A metal strap bridges lengthwise over a drone's battery and has to hold it down without bruising it. The pack weighs 3.3 kg and its top is 180 x 72 mm with edges rounded to 4 mm; the strap is 30 mm wide, is flat for 178 mm inside its bends and ends up 8 mm above the pack. A nut of 11 mm diameter hangs 4 mm down from the strap's middle, and the pack's lifting loops begin 18 mm either side of the centre line. Design what fills the gap: the pack must stay put even with the aircraft upside down, through hundreds of battery changes, in 60 aircraft a year.

Pack and strap both vary a little in height, so the filler has to be springy. I cut it from 12 mm foam sheet. The 8 mm gap squeezes it by a third, which leaves travel for tolerance both ways.

Upside down the pack weighs 3.3 x 9.81 = 32 N. Over 170 x 28 mm, less the hole, that is 7 kPa. The foam grade must push back harder than this at a third squeeze, after taking its set.

The length of 170 mm keeps it on the flat of the pack's top and out of the strap's bends. At 28 mm wide it lies 1 mm inside the strap's edges and 4 mm from the loops. A 12 mm hole in the middle clears the nut, which would otherwise press the foam hard at one spot. The corners are rounded to 3 mm. It is glued to the strap, so it comes away with it at each change.

CAD program (build123d, mm):

```python
"""Strap pad. The strap squeezes it by a third, which holds the battery down."""

import math
from build123d import *

CLINCH = {3: (4.2, 6.3, 1.5), 4: (5.4, 7.9, 2), 6: (8.7, 11, 4)}  # self-clinching nuts: hole, diameter, height
KNOB_M = 6
BATTERY = (72, 180, 121)
STRAP_PAD_T = 12
STRAP_W = 30


def holes(points, d, z0, z1):
    with Locations(*[(x, y, (z0 + z1) / 2) for x, y in points]):
        Cylinder(d / 2, abs(z1 - z0), mode=Mode.SUBTRACT)


def block(size, z0, z1, r=0, at=(0, 0), mode=Mode.ADD):
    """A rectangle with corners of radius r, from one height to another."""
    with BuildSketch(Plane((*at, min(z0, z1)))) as plan:
        RectangleRounded(*size[:2], r) if r else Rectangle(*size[:2])
    extrude(plan.sketch, amount=abs(z1 - z0), mode=mode)


size = (BATTERY[1] - 10, STRAP_W - 2)
t = STRAP_PAD_T
nuts = [(0, 0)]
m = KNOB_M

with BuildPart() as part:
    block(size, 0, t, 3)
    if nuts:
        holes(nuts, math.ceil(CLINCH[m][1] + 1), 0, t)

result = part.part
```
